Please design the base frame of a 3.7 kg cleaning robot; the other units mount on it. Datum: floor under the centre, x forward, y left, z up, mm.

- Wheel arms: pivots x 51, z 30; journals 27.8 at y ±104, 6 at ±145. Separate housings cover them from z 30 up.
- Brush unit: 5 mm trunnions x −26, z 30, y ±104; 4 mm pins at x 14, z 22.5 stop it 5.5° down.
- Battery, from below: 38 × 134 × 37, centre (84, 6), underside z 13.
- Caster: 4 mm stem at x 131, shoulder z 36, clip z 46.2; head sweeps 42.
- Bin: 225 wide, from the rear, underside z 23.6.
- Shell: 6.4 bosses, ends z 60, at (134, ±76), (55, ±70), (−32, ±154), (−110, 121.5), (−54, −75). Its length may differ by 0.35%.
- Soft air duct to the bin: 50.5 × 18.5 outside, through x −32, centre z 34.

Stay within radius 171. 100,000 a year.

One moulding should hold all these places to each other, so I make it in ABS, which also takes tapping screws well.

A 2 mm floor lies at z 21.5 to 23.5, just under the bin. From it rise wells for wheels, brush, battery and caster, which also stiffen it. The ribs are 1.2 mm thick, thinner than the floor, to limit sink marks.

The pivots are half bores, open at z 30: arms and brush unit drop in from above, and the housings close them. This also lets the mould open straight. Only the air window in the bulkhead needs a slide.

The shell's mismatch reaches 0.57 mm at its outermost bosses. All eight towers are therefore oblong toward the centre, with slotted screw holes. Three carry collars 6.7 mm wide that centre and clock the shell; the other five are flat seats.

The battery's well leaves 0.9 mm a side at z 21.5. Its draft of 0.6° narrows this to 0.6 mm at the pack's top, z 50.

The model, in CadQuery:

```python
"""Chassis."""

from math import atan2, cos, degrees, dist, radians, sin, tan
import cadquery as cq


def polar(radius, angle, about=(0, 0)):
    return about[0] + radius * cos(radians(angle)), about[1] + radius * sin(radians(angle))


def bearing_to(a, b):
    return degrees(atan2(b[1] - a[1], b[0] - a[0]))


def paired(*points):
    """Each point and its twin on the other side of the robot."""
    return [(x, side * y) for x, y in points for side in (1, -1)]


LEFT, RIGHT = 1, -1
WALL = 2
THIN = 1.6
DRAFT = 0.6
PLAY = 0.2  # running play of moulded faces
MISMATCH = 0.0035  # share by which two large mouldings may differ in length; slots take it up
BOSS = 6.4
PILOT = 2.3
SMALL_BOSS = 4.8
SMALL_PILOT = 1.75
SWITCH_BOSS, SWITCH_PILOT, SWITCH_PEG = 3.6, 1.3, 1.9  # each microswitch has a 1.7 tapping screw and a peg
INNER_Z = 27
SHELL_END = -5
COVER_Z = 19
FLOOR_Z, FLOOR_TOP = 21.5, 23.5  # chassis floor
FLOOR_FRONT_R, FLOOR_REAR_R, KERB_R = 162, 170.3, 160
TOWERS = paired((134, 76), (55, 70), (-32, 154)) + [(-110, 121.5), (-54, -75)]  # shell screws
TOWER_Z, TOWER_D, TOWER_CLEAR = 60, 10.2, 3.4
LOCATING_TOWERS = [TOWERS[k] for k in (0, 5, 6)]  # their oblong collars centre and clock the shell
COLLAR_W, COLLAR_H, COLLAR_LEAD = BOSS + 0.3, 1.5, 0.4
COVER_SCREWS = paired((119.5, 69.5)) + [(71, -69.5), (59, 50.5), (-32, -70), (-42, 63)]
RIM_SCREWS = paired((-14.5, 156))
RIB, RIB_PITCH = 1.2, 20  # under the chassis
COVER_SEAT, RIM_SEAT = 13.5, 17.5  # where their heads bear
STRIP_Z = 19.2
GUIDE_POSTS = paired(polar(155, 38), (8, 155))
GUIDE_D = 4
OVAL_ANGLE = -75
BUMPER_SPRING_X = 138
BUMPER_SPRING_Y = 62
BUMPER_SPRING_Z = 36
BUMPER_SPRING_D = 6.5
BUMP_SWITCH_X = 121
BUMP_SWITCH_Y = 91
BUMP_SWITCH_Z = 33
CLIFF_ANGLES = (19, -19, 64.5, -64.5)
CLIFF_PEG_R = 156
CARPET = (128.5, 32.5)
CARPET_D = 13.5
EYE_Z = 40
EYE_SCREWS = paired((148, 36))
WALL_SENSOR_R, WALL_SCREW = 153, polar(153.5, -80)
PRONGS, CLIFF_PRONGS, SUNK_CATCH_Z = 5, 6, FLOOR_TOP - 1.1  # width over the prongs that snap into the floor; under the bin they catch in a recess
HALLS = [(-56, -28), (-75, 40)]  # under the bin's magnet and over the mop's
SPEAKER, SPEAKER_D = (96, 100), 28
PIVOT_X = 51
PIVOT_Z = 30
JOURNAL_R = 13.9
TRUNNION_D = 6
HOOD_X = (-42, 68)
HOOD_Y = (104, 145)
HOOD_SCREWS, HOOD_DOWELS, DOWEL_D = [(-46, 134), (10, 149), (72, 116)], [(-44.5, 127), (70.5, 109)], 2.4
SWITCH_PINS = (-3.25, 3.25)
CASTER_X = 131
CASTER_WELL = 44
SOCKET_Z = 36
SOCKET_TOP = 46
STEM_D = 4
WEIGHT_X = 116.5
WEIGHT_Z = SOCKET_Z + WALL
WEIGHT_SCREWS = paired((WEIGHT_X, 26))
ROLLER_X = 14
DECK_PIVOT, DECK_STOP, DECK_PIN = (-26, PIVOT_Z), (ROLLER_X, 22.5), 4
DECK_DROP = 5.5
STOP_FLOOR = polar(dist(DECK_PIVOT, DECK_STOP), bearing_to(DECK_PIVOT, DECK_STOP) - DECK_DROP, DECK_PIVOT)[1] - DECK_PIN / 2
FLANGE_Z = 11
WELL_CORNERS = [(-31, HOOD_Y[0]), (31.5, HOOD_Y[0]), (45, 81)]
THROAT_HALF, THROAT_Z = 22, (28, 40)  # air way from deck to bin
BRUSH = (94, -113)
SIDE_SCREWS = [(80, -127), (115, -106), (65.5, -80)]
SIDE_LID_Z = 41.2
SIDE_BUSH = (6, 10, 6)
LIDAR_SCREWS = paired((49, 36), (-31.5, 33))
LIDAR_Z = 58
BATTERY, BATTERY_SIZE, BATTERY_Z = (84, 6), (38, 134, 37), 13
BATTERY_ROOF, BATTERY_HOLE, LEAD_HOLE = 51.5, (88, 70.3), (-40, 40.5)
CONNECTOR_SCREWS, CONNECTOR_Z = [polar(way * 11.5, 0, BATTERY_HOLE) for way in (1, -1)], 56.5
BOARD_Z = 57
BOARD_SCREWS = paired((72, 40), (116, 48))
FAN = (-85, -104)
FAN_Z = 43.7
DUCT_X = (-106, -64)
FAN_SCREWS = [polar(38.5, 12, FAN), polar(37, 155, FAN), polar(34.5, 258, FAN)]
DUCT_SCREWS, FOOT_Z = [(-59.5, -104), (-110.5, -104)], FLOOR_TOP + 0.7  # duct and pump stand on bosses
PUMP_SCREWS = [(-72, 141), (-97.5, 131)]
COUPLING = (-43, 70)
VALVE_Z = 31
NOZZLE = (-53, 0)
TUBE_SLOT = (NOZZLE[0], 122)
BIN_HALF = 112.5
BIN_FRONT = -36
TANK_FRONT = -47
BIN_STEP = (-124, -64)


def gather(parts):
    """Several workplanes' solids on one."""
    return cq.Workplane("XY").newObject([part.val() for part in parts])


def outline(corners, start, end, draft=DRAFT, grow=0):
    """A convex outline, grown all round, extruded from start to end and narrowing by the draft on the way."""
    if draft < 0:  # drawn at its wide end
        grow += abs(end - start) * tan(radians(-draft))
        start, end, draft = end, start, -draft
    profile = cq.Workplane("XY", origin=(0, 0, start)).polyline(corners).close()
    if grow:
        profile = profile.offset2D(grow, "intersection")
    return profile.extrude(end - start, taper=draft)


def block(x0, x1, y0, y1, start, end, draft=DRAFT):
    return outline([(x0, y0), (x1, y0), (x1, y1), (x0, y1)], start, end, draft)


def rounded(width, height, radius, centre, start, end, draft=0):
    return (
        cq.Workplane("XY", origin=(*centre, start))
        .rect(width - 2 * radius, height - 2 * radius)
        .offset2D(radius)
        .extrude(end - start, taper=draft)
    )


def discs(diameter, places, start, end, draft=DRAFT):
    radius, height = diameter / 2, abs(end - start)
    base, way = cq.Vector(0, 0, start), cq.Vector(0, 0, end - start)
    if draft:
        solid = cq.Solid.makeCone(radius, radius - height * tan(radians(draft)), height, base, way)
    else:
        solid = cq.Solid.makeCylinder(radius, height, base, way)
    return cq.Workplane("XY").pushPoints(places).eachpoint(lambda loc: solid.moved(loc))


def holes(diameter, places, start, end):
    """Cored holes; the deep ones taper about their middle."""
    draft = DRAFT if abs(end - start) > 3 else 0
    return discs(diameter + abs(end - start) * tan(radians(draft)), places, start, end, draft)


def radial_slots(width, places, start, end, draft=DRAFT):
    """Slots that point at the robot's centre, the longer the further out they lie."""
    return gather(
        cq.Workplane("XY", origin=(*at, start))
        .slot2D(width + 2 * MISMATCH * dist((0, 0), at), width, bearing_to((0, 0), at))
        .extrude(end - start, taper=draft)
        for at in places
    )


def sector(inner, outer, start_angle, end_angle, start, end):
    wedge = [(0, 0), polar(300, start_angle), polar(600, (start_angle + end_angle) / 2), polar(300, end_angle)]
    return (
        discs(2 * outer, [(0, 0)], start, end)
        .cut(discs(2 * inner, [(0, 0)], start, end, -DRAFT))
        .intersect(outline(wedge, start, end))
    )


def twins(part):
    return part.mirror("XZ", union=True)


def wheel_well(start, end, draft=DRAFT, inset=0):
    corners = [(HOOD_X[0], HOOD_Y[0]), (HOOD_X[1], HOOD_Y[0]), (HOOD_X[1], 136), (59, HOOD_Y[1]), (HOOD_X[0], HOOD_Y[1])]
    return twins(outline(corners, start, end, draft, -inset))


def deck_well(start, end, draft=DRAFT, wall=0):
    return outline(WELL_CORNERS + [(x, -y) for x, y in reversed(WELL_CORNERS)], start, end, draft, wall)


def battery_well(start, end, wall=0):
    return rounded(BATTERY_SIZE[0] + 1.8 + 2 * wall, BATTERY_SIZE[1] + 1.8 + 2 * wall, 2 + wall, BATTERY, start, end, DRAFT)


def posts():
    """Tall hollow screw posts: their places, top and pilot hole."""
    return [
        (LIDAR_SCREWS, LIDAR_Z, PILOT), (BOARD_SCREWS[2:], BOARD_Z, SMALL_PILOT), (EYE_SCREWS, EYE_Z, PILOT), (FAN_SCREWS, FAN_Z, PILOT),
        (SIDE_SCREWS, SIDE_LID_Z - WALL, PILOT), (WEIGHT_SCREWS, WEIGHT_Z, PILOT),
    ]


def floor_ribs():
    """A grid under the bin's bay, and ribs that brace the battery's well."""
    along = lambda x0, x1, ys: [block(x0, x1, y - RIB / 2, y + RIB / 2, FLOOR_Z, BATTERY_Z) for y in ys]
    rear, front = (BATTERY[0] + way * (BATTERY_SIZE[0] / 2 + WALL) for way in (-1, 1))
    ribs = along(-124, -62, range(-70, 71, RIB_PITCH))
    ribs += along(WELL_CORNERS[-1][0] + 1, rear, range(-50, 31, RIB_PITCH)) + along(front, 128, (-56, -30, 56))
    ribs += [block(x - RIB / 2, x + RIB / 2, -73, 73, FLOOR_Z, BATTERY_Z) for x in range(-120, -80, RIB_PITCH)]
    return gather(ribs)


def saddles(side):
    """Bores for the trunnions of arm and deck, half in the chassis and half in the wheel housing."""
    inner = cq.Workplane("XZ", origin=(0, side * (HOOD_Y[0] - 1), 0))
    outer = cq.Workplane("XZ", origin=(0, side * (HOOD_Y[1] - 3), 0))
    return gather([
        inner.moveTo(PIVOT_X, PIVOT_Z).circle(JOURNAL_R + 0.15).extrude(-5 * side, combine=False),
        outer.moveTo(PIVOT_X, PIVOT_Z).circle(TRUNNION_D / 2 + 0.15).extrude(-4 * side, combine=False),
        inner.moveTo(*DECK_PIVOT).circle(5.3 / 2).extrude(-4 * side, combine=False),
    ])


bulkhead, front, caster = WELL_CORNERS[0][0], WELL_CORNERS[-1][0], (CASTER_X, 0)
spring_x, spring_y, spring_r = BUMPER_SPRING_X, BUMPER_SPRING_Y, BUMPER_SPRING_D / 2 + PLAY

rear_floor = discs(2 * FLOOR_REAR_R, [(0, 0)], FLOOR_Z, FLOOR_TOP).intersect(
    block(-200, SHELL_END - WALL - 0.4, -200, 200, FLOOR_Z, FLOOR_TOP)
)
chassis = (
    discs(2 * FLOOR_FRONT_R, [(0, 0)], FLOOR_Z, FLOOR_TOP)
    .union(rear_floor)
    .union(sector(FLOOR_REAR_R - WALL, FLOOR_REAR_R, 92.6, 267.4, FLOOR_Z, COVER_Z))
    .union(sector(KERB_R - WALL, KERB_R, -92, -59, FLOOR_Z, INNER_Z + 2))
    .union(sector(KERB_R - WALL, KERB_R, -38, 92, FLOOR_Z, INNER_Z + 2))
)

# wells for wheels, brush deck, battery and caster
motor_well = [(39.4, HOOD_Y[0] - 0.1), (39.4, 95), (42, 91), (63, 91), (63, HOOD_Y[0] - 0.1)]
chassis = (
    chassis
    .union(wheel_well(FLOOR_Z, PIVOT_Z))
    .union(deck_well(FLOOR_Z, PIVOT_Z, wall=WALL))
    .union(deck_well(FLOOR_Z, FLANGE_Z + 1, wall=WALL))
    .union(battery_well(FLOOR_Z, 17, WALL))
    .union(discs(CASTER_WELL + 2 * WALL, [caster], FLOOR_Z, 17))
    .union(floor_ribs())
    .union(battery_well(FLOOR_Z, BATTERY_ROOF + WALL, WALL))
    .union(discs(CASTER_WELL + 2 * WALL, [caster], FLOOR_Z, SOCKET_Z + WALL))
    .union(discs(2 * STEM_D, [caster], SOCKET_Z, SOCKET_TOP))
    .union(block(bulkhead - WALL, bulkhead, 1 - HOOD_Y[0], HOOD_Y[0] - 1, FLOOR_Z, 49))
    .union(block(front, front + WALL, -70, 70, FLOOR_Z, 42))
    .cut(wheel_well(FLOOR_Z, 60, -DRAFT, WALL))
    .cut(deck_well(FLOOR_Z, 60, -DRAFT))
    .cut(deck_well(FLOOR_Z, 0, -DRAFT))
    .cut(battery_well(0, FLOOR_Z, FLOOR_Z * tan(radians(DRAFT))))
    .cut(discs(CASTER_WELL, [caster], FLOOR_Z, 0, -DRAFT))
    .cut(battery_well(FLOOR_Z, BATTERY_ROOF))
    .cut(discs(CASTER_WELL, [caster], FLOOR_Z, SOCKET_Z))
    .cut(holes(STEM_D + PLAY, [caster], SOCKET_Z, SOCKET_TOP))
    .cut(twins(outline(motor_well, FLOOR_Z, FLOOR_TOP + 1, -DRAFT)))
    .cut(saddles(LEFT))
    .cut(saddles(RIGHT))
    .cut(twins(block(DECK_STOP[0] - 3.4, DECK_STOP[0] + 3.2, HOOD_Y[0] - 1, HOOD_Y[0] + WALL + 1, PIVOT_Z, STOP_FLOOR)))
)

# bay for the bin
y = BIN_HALF - 0.1  # this wall holds the bin against the duct's gasket
chassis = chassis.union(outline([(-122, y + 1), (-116, y), (-60, y), (-60, y + WALL), (-122, y + WALL)], FLOOR_Z, 46))
y = BIN_STEP[1] - 0.3
chassis = chassis.union(block(-58, bulkhead - 1, y - WALL, y, FLOOR_Z, 46))
funnel = [(BIN_STEP[0] + 1, y - 4.7), (DUCT_X[0] - 6, y), (DUCT_X[0] - 3, y)]  # steers the bin past the edge of the duct's gasket
(x0, y0), (x1, y1), (x2, y2) = funnel
behind = [(2 * x0 - x1, 2 * y0 - y1 - WALL), (x1, y1 - WALL), (x2 + 5, y2 - WALL), (x2 + 5, y - 30), (2 * x0 - x1, y - 30)]
chassis = (
    chassis
    .union(outline([*funnel, (x2, y - 20), (x0, y - 20)], FLOOR_Z, 46).cut(outline(behind, FLOOR_Z, 46, -DRAFT)))
    .union(block(BIN_FRONT + 0.1, bulkhead - 1, -51, -49, FLOOR_TOP, FLOOR_TOP + 4))
    .union(block(TANK_FRONT + 0.1, bulkhead - 1, 47, 49, FLOOR_TOP, FLOOR_TOP + 4))
)

# screw posts and bosses
chassis = (
    chassis
    .union(radial_slots(TOWER_D, LOCATING_TOWERS, FLOOR_Z, TOWER_Z + COLLAR_H))
    .union(radial_slots(TOWER_D, [at for at in TOWERS if at not in LOCATING_TOWERS], FLOOR_Z, TOWER_Z))
)
for places, top, _ in posts():
    chassis = chassis.union(discs(7.6, places, FLOOR_Z, top))
chassis = (
    chassis
    .union(discs(SMALL_BOSS + 0.6, BOARD_SCREWS[:2], BATTERY_ROOF + 1, BOARD_Z))
    .union(discs(BOSS + 3, paired(*HOOD_SCREWS), FLOOR_Z, PIVOT_Z))
    .union(discs(BOSS + 0.6, paired(*HOOD_DOWELS), FLOOR_Z, PIVOT_Z))
    .union(discs(BOSS + 0.6, COVER_SCREWS, FLOOR_Z, COVER_SEAT + WALL))
    .union(discs(BOSS, COVER_SCREWS, FLOOR_Z, FLOOR_TOP + 1.2))
    .union(discs(BOSS, RIM_SCREWS, FLOOR_Z, RIM_SEAT + WALL))
    .union(discs(BOSS, RIM_SCREWS, FLOOR_Z, 28))
    .union(discs(SMALL_BOSS, DUCT_SCREWS + PUMP_SCREWS, FLOOR_Z, COVER_Z + 0.2))
    .union(discs(SMALL_BOSS, DUCT_SCREWS + PUMP_SCREWS, FLOOR_TOP, FOOT_Z, 0))
    .union(discs(SMALL_BOSS, CONNECTOR_SCREWS, BATTERY_ROOF + 1, CONNECTOR_Z))
    .union(discs(SMALL_BOSS, [WALL_SCREW], FLOOR_Z, 18))
    .union(discs(GUIDE_D, GUIDE_POSTS, FLOOR_Z, STRIP_Z + 0.1))  # the bumper's strip slides on these
    .cut(discs(11, COVER_SCREWS, FLANGE_Z, COVER_SEAT + WALL))  # clears the cover's screw cups
    .cut(radial_slots(7, TOWERS, FLOOR_Z, TOWER_Z - WALL))
    .cut(radial_slots(COLLAR_W, LOCATING_TOWERS, TOWER_Z + COLLAR_H, TOWER_Z, 0))
    .cut(radial_slots(COLLAR_W + 2 * COLLAR_LEAD, LOCATING_TOWERS, TOWER_Z + COLLAR_H, TOWER_Z + COLLAR_H - COLLAR_LEAD, 45))
    .cut(radial_slots(TOWER_CLEAR, TOWERS, TOWER_Z - WALL, TOWER_Z, 0))
)
for places, top, pilot in posts():
    chassis = (
        chassis
        .cut(discs(4, places, FLOOR_Z, top - 9))
        .cut(discs(4, places, FLOOR_Z, FLANGE_Z, -DRAFT))
        .cut(holes(pilot, places, top, top - 9))
    )
chassis = (
    chassis
    .cut(holes(SMALL_PILOT, BOARD_SCREWS[:2], BOARD_Z, BATTERY_ROOF))
    .cut(holes(PILOT, paired(*HOOD_SCREWS) + RIM_SCREWS, RIM_SEAT + WALL, PIVOT_Z))
    .cut(holes(DOWEL_D + 0.1, paired(*HOOD_DOWELS), PIVOT_Z, FLOOR_TOP))
    .cut(holes(PILOT, COVER_SCREWS, COVER_SEAT + WALL, FLOOR_TOP))
    .cut(holes(SMALL_PILOT, [WALL_SCREW, *DUCT_SCREWS, *PUMP_SCREWS], 18, FOOT_Z))
    .cut(holes(SMALL_PILOT, CONNECTOR_SCREWS, CONNECTOR_Z, BATTERY_ROOF))
)

# seats for the bumper's springs and switches
cradle = block(
    spring_x - WALL, spring_x + 9, spring_y - spring_r - THIN, spring_y + spring_r + THIN, FLOOR_TOP, BUMPER_SPRING_Z + 5
).cut(block(spring_x, spring_x + 10, spring_y - spring_r, spring_y + spring_r, FLOOR_TOP, BUMPER_SPRING_Z + 5, -DRAFT))
switch_screws, switch_pegs = (paired((BUMP_SWITCH_X, BUMP_SWITCH_Y + pin)) for pin in SWITCH_PINS)
chassis = (
    chassis
    .union(twins(cradle))
    .union(twins(block(spring_x - 1, spring_x + 9, spring_y - 0.8, spring_y + 0.8, FLOOR_TOP, BUMPER_SPRING_Z - spring_r + 0.1)))
    .union(twins(block(BUMP_SWITCH_X - 1.2, BUMP_SWITCH_X + 1.8, BUMP_SWITCH_Y - 6, BUMP_SWITCH_Y + 6, FLOOR_TOP, BUMP_SWITCH_Z)))
    .union(twins(block(
        BUMP_SWITCH_X + 1, BUMP_SWITCH_X + 5, BUMP_SWITCH_Y - THIN / 2, BUMP_SWITCH_Y + THIN / 2, FLOOR_TOP, BUMP_SWITCH_Z
    )))
    .union(discs(SWITCH_BOSS + 0.4, switch_screws, FLOOR_TOP, BUMP_SWITCH_Z))
    .union(discs(SWITCH_PEG, switch_pegs, BUMP_SWITCH_Z, BUMP_SWITCH_Z + 2.8, 0))
    .cut(holes(SWITCH_PILOT, switch_screws, BUMP_SWITCH_Z, BUMP_SWITCH_Z - 5.5))
)

# seats for sensors, speaker and water fittings
speaker_ring = discs(SPEAKER_D + 3.2, [SPEAKER], FLOOR_TOP, FLOOR_TOP + 4).cut(
    discs(SPEAKER_D - 3, [SPEAKER], FLOOR_TOP, FLOOR_TOP + 4, -DRAFT)
)
prong_holes = (
    cq.Workplane("XY", origin=(0, 0, FLOOR_Z))
    .pushPoints([COUPLING, NOZZLE, *HALLS])
    .rect(3.1, PRONGS + 0.1)
    .extrude(FLOOR_TOP - FLOOR_Z)
)
catches = (
    cq.Workplane("XY", origin=(0, 0, SUNK_CATCH_Z))
    .pushPoints([NOZZLE, *HALLS])
    .rect(4.6, PRONGS + 1.6)
    .extrude(FLOOR_TOP - SUNK_CATCH_Z)
)
cliff_hole = (
    cq.Workplane("XY", origin=(0, 0, FLOOR_Z))
    .center(CLIFF_PEG_R, 0)
    .rect(3.1, CLIFF_PRONGS + 0.1)
    .extrude(FLOOR_TOP - FLOOR_Z)
)
chassis = (
    chassis
    .union(discs(CARPET_D + 3.4, [CARPET], FLOOR_Z, FLOOR_TOP + 2))
    .cut(holes(CARPET_D + 0.1, [CARPET], FLOOR_TOP + 2, FLOOR_Z))
    .union(speaker_ring)
    .cut(discs(SPEAKER_D + 0.1, [SPEAKER], FLOOR_TOP + 4, FLOOR_TOP + 2, 0))
    .cut(holes(3, [polar(7, a, SPEAKER) for a in range(0, 360, 60)], FLOOR_Z, FLOOR_TOP))
    .union(block(COUPLING[0] + 2.55, bulkhead - 1, COUPLING[1] - 0.8, COUPLING[1] + 0.8, FLOOR_TOP, VALVE_Z + 2))  # backs the coupling
    .cut(discs(3.1, [polar(WALL_SENSOR_R + 0.5, OVAL_ANGLE)], FLOOR_Z, FLOOR_TOP, 0))
    .cut(prong_holes)
    .cut(catches)
    .cut(gather(cliff_hole.rotate((0, 0, 0), (0, 0, 1), angle) for angle in CLIFF_ANGLES))
    .cut(holes(SIDE_BUSH[1] + 3.6, [BRUSH], FLOOR_Z, FLOOR_TOP))
)

# ways for air, water and leads
throat = (
    cq.Workplane("YZ", origin=(bulkhead - WALL - 0.5, 0, sum(THROAT_Z) / 2))
    .rect(2 * THROAT_HALF - 4, THROAT_Z[1] - THROAT_Z[0] - 4)
    .offset2D(2 + WALL + 1.2)
    .extrude(WALL + 1)
)
chassis = (
    chassis
    .cut(throat)
    .cut(rounded(6, 26, 2, TUBE_SLOT, FLOOR_Z, FLOOR_TOP))
    .cut(rounded(8, 12, 2, LEAD_HOLE, FLOOR_Z, FLOOR_TOP))
    .cut(rounded(16, 6, 2, BATTERY_HOLE, BATTERY_ROOF, BATTERY_ROOF + WALL))
)

result = chassis
```
